This is the output half of a toy robot's joint drive. Datum: the joint's axis, x toward the motor; z = 0 is mid-thickness.

1. The lid meets it at z = −5.4. Lid bosses at (−17.3, 16), (−4.5, −13) and (16.3, 10) end at z = 3.
2. A joint gear 35.6 mm across turns on the axis at z = 9.2 to 14.2, and a hub with a 6.2 mm bore at 14.8 to 20.8.
3. The final pinion's 7.7 mm journal, at (−20.35, 1.4), needs a bearing between z = 7.5 and 9. The joint gear pushes the pinion with 71 N at z = 11.7, and a pin in the lid holds the pinion's other end at z = −3.8.
4. A 2 mm steel pin at (−10.6, 5.25) ends at z = 7.4. The gears on it, up to 16.7 mm across, end at z = 4.6, and those on the pinion's axis at z = 7.3.
5. The motor, 20.1 mm round and 15.1 across flats, lies at y = −5.5, z = −5.4, from x = 2.8 to 27.8. Its terminals reach z = 4.6 at x = 25.6. Its bearing bosses are 6.15 mm across at x = 1.1 to 2.8 and 9.9 mm at x = 27.8 to 30.1.
6. Plates bolt against y = ±20.5 with M2.6 screws at x = −11 and 3.5, z = 0. On one drive in four, a bracket is also screwed on at z = 14.5, with 2.6 mm tapping screws at (−23, ±15.8).
7. Another drive begins at x = 36.
8. 400,000 a year.

Gear, pinion, pin and motor must all keep their distances, so one ABS injection moulding locates them all. Walls are about 1.5 mm. Left solid, the rim round the recess would run from z = 7.5 to 14.5 and be up to 5 mm thick, which would leave sink marks and slow the moulding. So it is cored from inside where it is open below, and from the face over the nut pockets, down to a 1.5 mm roof on each nut. This has a price at the motor's end, where the mould's core is a blade that thins to 0.8 mm. Between two screw holes in one corner, 4 mm of plastic remain, and beside other screw holes and the nut pockets up to 3.6 mm; these spots may sink a little.

The joint gear lies in a round recess of 18.8 mm radius, sunk to z = 9. The recess floor, 1.5 mm thick, is also the pinion's bearing: a 7.82 mm hole, 1.2 mm long after its lead-in. The teeth push 3.3 mm beyond its middle, so it carries about 71 × 15.5 / 12.2 = 90 N, or 90 / (7.7 × 1.2) = 9.7 MPa; ABS yields at about 40. The joint's pivot is moulded on, 6.1 mm at its root and drafted, with a pilot hole for the screw that keeps the hub on. This saves a separate shaft.

Pockets behind the flat sides hold M2.6 nuts, because the plates' screws would otherwise cut threads in a thin wall. Notches leave room for tabs on the lid to close those pockets.

The motor lies half in the case. Its two bearing bosses rest in half-round seats and its flat on two ribs. The terminals rise just past the ceiling, so a 4 × 11 mm window lets them and their leads out. The case ends at x = 29.7, clear of the next drive.

CAD program (CadQuery, mm):

```python
"""Gearbox case."""

import math
import cadquery as cq

SHOULDER_X = 4.5
DRAFT, FINE = 1, 0.6  # degrees; FINE on ribs, bores and faces that locate
THIN = 1.5
PLAY = 0.2  # running fits
PILOT, CLEAR, HEAD_ROOM = 2.1, 2.8, 5.4  # holes for 2.6 screws
PIVOT_ROOT = 6.1
FINE_MODULE = 0.5
JOINT_MODULE = 0.6
WHEEL_TEETH = 32
PINION_TEETH = 10
JOINT_TEETH = 58
SHIFT = 0.3
PIN_L = 20
PIN_SOCKET = 2.02
JOURNAL_PLAY = 0.12
PIN_GAP = FINE_MODULE * (WHEEL_TEETH + PINION_TEETH) / 2
JOINT_GAP = JOINT_MODULE * (JOINT_TEETH + PINION_TEETH) / 2
WHEEL_T = 1.6
PINION_L = 3.6
STAGE = 2.8
BLUE_COLLAR_R = 7.8
JOURNAL_D = 7.7
WORM_PITCH_D = 5.8
WORM_REACH = 13.4
WORM_GAP = (FINE_MODULE * (WHEEL_TEETH - 2 * SHIFT) + WORM_PITCH_D) / 2
SOCKET_END = 2 * STAGE + WHEEL_T / 2 + PINION_L + PLAY
MOTOR_FLATS = 15.1
MOTOR_L = 25
MOTOR_BOSS_D = 6.15
CAP_BOSS_D = 9.9
FRONT_SEAT_D, REAR_SEAT_D = MOTOR_BOSS_D + 0.1, CAP_BOSS_D + 0.2
BOX_R, BOX_MID, BOX_W, BOX_FACE, BOX_BLEND = 27.5, -SHOULDER_X, 41, 14.5, 0.5
SEAM, MOTOR_Y = -5.4, -5.5
BULGE_END, BULGE_W, BULGE_TOP = 29.7, 24, 6
RECESS_R, RECESS_Z, PIVOT_END = 18.8, 9, 21
BOX_FLOOR = RECESS_Z - THIN
OUTPUT_ANGLE = 176
BOX_SCREWS, BOX_BOSS_Z = [(-17.3, 16), (-4.5, -13), (16.3, 10)], 3
CORNER_X, CORNER_Y = 18.5, 15.8
NUT_XS, NUT_FLATS, NUT_T, NUT_WALL = (-11, 3.5), 5, 2, 1.3
TAB_FROM, TAB_TO = -14.6, 7.1
PIN_FOOT = -12.6
WINDOW_X, WINDOW_L, WINDOW_W = 26, 4, 11


def polar(r, angle, origin=(0, 0)):
    return origin[0] + r * math.cos(math.radians(angle)), origin[1] + r * math.sin(math.radians(angle))


def both_sides(*places):
    return [(x, side * y) for x, y in places for side in (1, -1)]


def second_pin(first, motor_y, way):
    """The 2 mm steel pin: one gear centre distance from the final pinion's axis, and beside the worm on the motor's shaft."""
    y = motor_y + WORM_GAP
    return first[0] + way * math.sqrt(PIN_GAP**2 - (y - first[1]) ** 2), y


BOX_OUTPUT = polar(JOINT_GAP, OUTPUT_ANGLE)
BOX_BROWN = second_pin(BOX_OUTPUT, MOTOR_Y, 1)
BOX_MOTOR_X = BOX_BROWN[0] + WORM_REACH
BOX_CORNERS = both_sides((BOX_MID - CORNER_X, CORNER_Y), (BOX_MID + CORNER_X, CORNER_Y))
NUTS = both_sides(*[(x, BOX_W / 2 - NUT_WALL) for x in NUT_XS])


def drafted(x0, x1, y0, y1, start, end, angle=FINE):
    """A block between limits, with every side leaning in by the draft from start to end."""
    return (
        cq.Workplane("XY", origin=((x0 + x1) / 2, (y0 + y1) / 2, start))
        .rect(abs(x1 - x0), abs(y1 - y0))
        .extrude(end - start, taper=angle)
    )


def at_nuts(nuts, left, right, near, far, start, end):
    """Drafted blocks at the nuts; near and far are measured from the nut's outer face toward the middle."""
    blocks = cq.Workplane("XY")
    for x, y in nuts:
        side = math.copysign(1, y)
        blocks.add(drafted(x - left, x + right, y - side * near, y - side * far, start, end))
    return blocks


def boss(places, d, start, end, angle=FINE):
    """Round bosses or cored holes, d across at start and narrowing toward end."""
    small = d / 2 - abs(end - start) * math.tan(math.radians(angle))
    way = cq.Vector(0, 0, end - start)
    return cq.Workplane("XY").newObject(
        [cq.Solid.makeCone(d / 2, small, way.Length, cq.Vector(x, y, start), way) for x, y in places]
    )


def pin(places, d, start, end):
    """Straight steps and pegs, short holes, and the holes for steel pins."""
    return cq.Workplane("XY", origin=(0, 0, start)).pushPoints(places).circle(d / 2).extrude(end - start)


def lead_in(places, d, mouth, way, size=0.3):
    """Chamfers the mouth of holes that run from that height in the given direction."""
    return boss(places, d + 2 * size, mouth, mouth + way * size, 45)


def pivot(places, d, start, end, size=0.3):
    """A drafted pivot or peg, d across at its root, with a chamfered end."""
    shoulder = end - math.copysign(size, end - start)
    tip_d = d - 2 * abs(shoulder - start) * math.tan(math.radians(FINE))
    return boss(places, d, start, shoulder).union(boss(places, tip_d, shoulder, end, 45))


def pilot(places, d, mouth, end):
    """Cored holes for tapping screws, d across halfway down."""
    return boss(places, d + abs(end - mouth) * math.tan(math.radians(FINE)), mouth, end)


def bar(start, end, d):
    """A cylinder between two points."""
    way = cq.Vector(*end) - cq.Vector(*start)
    return cq.Workplane(cq.Plane(origin=start, normal=way)).circle(d / 2).extrude(way.Length)


def box_outline(z, inset=0.0):
    r, half = BOX_R - inset, BOX_W / 2 - inset
    # centres of the 2.5 mm corner rounds, and where these meet the big arcs
    cy = BOX_W / 2 - 2.5
    cx = math.sqrt((BOX_R - 2.5) ** 2 - cy**2)
    tx, ty = cx * r / (BOX_R - 2.5), cy * r / (BOX_R - 2.5)
    return (
        cq.Workplane("XY", origin=(BOX_MID, 0, z))
        .moveTo(-cx, -half)
        .lineTo(cx, -half)
        .tangentArcPoint((tx, -ty), relative=False)
        .threePointArc((r, 0), (tx, ty))
        .tangentArcPoint((cx, half), relative=False)
        .lineTo(-cx, half)
        .tangentArcPoint((-tx, ty), relative=False)
        .threePointArc((-r, 0), (-tx, -ty))
        .tangentArcPoint((-cx, -half), relative=False)
        .close()
    )


def bulge_outline(z, inset=0.0):
    end = BULGE_END - inset
    outline = cq.Sketch().rect(end - 5, BULGE_W - 2 * inset).vertices().fillet(2.5 - inset)
    return cq.Workplane("XY", origin=((5 + end) / 2, MOTOR_Y, z)).placeSketch(outline)


def motor_seats():
    """Half-round seats for the motor's two bearing bosses."""
    front = bar((BOX_MOTOR_X - 2, MOTOR_Y, SEAM), (BOX_MOTOR_X + 1, MOTOR_Y, SEAM), FRONT_SEAT_D)
    rear = bar((BOX_MOTOR_X + MOTOR_L, MOTOR_Y, SEAM), (BULGE_END + 1, MOTOR_Y, SEAM), REAR_SEAT_D)
    return front.add(rear)


def screw_notches():
    """The four machine screws pass between the case's wall and the lid's tab."""
    notches = cq.Workplane("XY")
    for x, y in NUTS:
        notches.add(bar((x, math.copysign(BOX_W / 2 + 1, y), 0), (x, y - math.copysign(1, y), 0), CLEAR))
    return notches


def make_gearbox_case():
    cheek, inner = NUT_FLATS / 2 + 0.1, BOX_W / 2 - NUT_WALL
    part = (
        box_outline(SEAM)
        .extrude(BOX_FACE - SEAM, taper=FINE)
        .faces(">Z")
        .edges()
        .fillet(BOX_BLEND)
        .union(bulge_outline(SEAM).extrude(BULGE_TOP - SEAM, taper=FINE))
        .cut(box_outline(SEAM, THIN).extrude(BOX_FLOOR - SEAM, taper=FINE))
        .cut(bulge_outline(SEAM, THIN).extrude(BULGE_TOP - THIN - SEAM, taper=FINE))
    )

    # the rim round the recess is cored from inside, clear of the bosses and ribs below
    core_top = BOX_FACE - THIN
    rim = box_outline(BOX_FLOOR, THIN + 0.3).extrude(core_top - BOX_FLOOR, taper=FINE)
    for places, d in (
        ([(0, 0)], 2 * (RECESS_R + THIN)),
        ([BOX_OUTPUT], 2 * BLUE_COLLAR_R - 2.2),
        (BOX_CORNERS, 5),
        (BOX_SCREWS, 8.6),
    ):
        rim = rim.cut(boss(places, d, BOX_FLOOR, core_top, -FINE))
    for bay in ((-40, TAB_FROM - 0.6, -BOX_W, 13), (16.3, 40, -14, 6.5), (9.8, 12.6, 12, BOX_W), (9.8, 12.6, -BOX_W, -12)):
        part = part.cut(rim.intersect(drafted(*bay, BOX_FLOOR, core_top)))

    # notches for the lid's tabs
    for side in (1, -1):
        part = part.cut(drafted(TAB_FROM, TAB_TO, side * (inner - 1), side * (inner + 3), SEAM, 0, DRAFT))

    # nut pockets
    part = part.union(at_nuts(NUTS, cheek + 1.1, cheek + 1.1, -0.3, NUT_T + 1.2, BOX_FLOOR, 0))
    # their cheeks run on past the nuts' flats
    part = part.union(at_nuts(NUTS, cheek + 1, cheek + 1, 0.1, NUT_T + 1.1, 0, -2.6))
    part = part.union(boss(BOX_SCREWS, 8, BOX_FLOOR, BOX_BOSS_Z))
    for half, near, far, top in ((cheek + 0.03, -0.035, NUT_T + 0.15, 2.95), (CLEAR / 2 + 0.2, 1, 4, 1.6)):  # room for the nut, and for the screw's tip
        part = part.cut(at_nuts(NUTS, half, half, near, far, -3, top))

    # over the two nut pockets nearer the pinion, the rim is cored from the face
    part = part.cut(
        at_nuts(NUTS[:1], 2.1, 1.5, 0.5, 4.2, BOX_FACE, RECESS_Z)
        .union(at_nuts(NUTS[1:2], 2.1, 1.5, 0.5, 4.2, BOX_FACE, RECESS_Z))
        .cut(boss([(0, 0)], 2 * (RECESS_R + THIN), BOX_FACE, RECESS_Z, -FINE))
    )
    # and over all four, a narrower core goes on down to a roof on the nut
    part = part.cut(at_nuts(NUTS, 2, 1, 0.4, 1.7, BOX_FACE, 2.95 + THIN))

    # front wall of the motor's bed
    part = part.union(drafted(BOX_MOTOR_X - 1.55, BOX_MOTOR_X - 0.05, MOTOR_Y - 5, MOTOR_Y + 9, BOX_FLOOR, SEAM))
    # ribs under the motor's flat
    for x in (BOX_MOTOR_X + 4, BOX_MOTOR_X + 12):
        part = part.union(drafted(x, x + 1.2, MOTOR_Y - 8, MOTOR_Y + 8, BOX_FLOOR, SEAM + MOTOR_FLATS / 2 + 0.05))
    part = part.union(boss([BOX_BROWN], 4.1, BOX_FLOOR, SEAM + SOCKET_END))

    # recess for the joint gear, with the pinion's bay
    part = part.cut(boss([(0, 0)], 2 * RECESS_R, BOX_FACE, RECESS_Z, DRAFT))
    part = part.cut(boss([BOX_OUTPUT], 10.4, BOX_FACE, RECESS_Z, DRAFT))

    window = (
        cq.Workplane("XY", origin=(WINDOW_X, MOTOR_Y, BULGE_TOP - 2))
        .rect(WINDOW_L, WINDOW_W)
        .extrude(3)
    )
    return (
        part.union(pivot([(0, 0)], PIVOT_ROOT, RECESS_Z, PIVOT_END))
        .cut(pilot([(0, 0)], PILOT, PIVOT_END, RECESS_Z + 2))
        .cut(pin([BOX_OUTPUT], JOURNAL_D + JOURNAL_PLAY, BOX_FLOOR, RECESS_Z))
        .cut(lead_in([BOX_OUTPUT], JOURNAL_D + JOURNAL_PLAY, BOX_FLOOR, 1))
        .cut(pin([BOX_BROWN], PIN_SOCKET, SEAM, PIN_FOOT + PIN_L))
        .cut(boss(BOX_SCREWS, HEAD_ROOM, BOX_FACE, BOX_BOSS_Z + THIN))
        .cut(pin(BOX_SCREWS, CLEAR, BOX_BOSS_Z, BOX_FLOOR))
        .cut(pilot(BOX_CORNERS, PILOT, BOX_FACE, RECESS_Z - 0.4))
        .cut(window)
        .cut(motor_seats())
        .cut(screw_notches())
    )


result = make_gearbox_case()
```
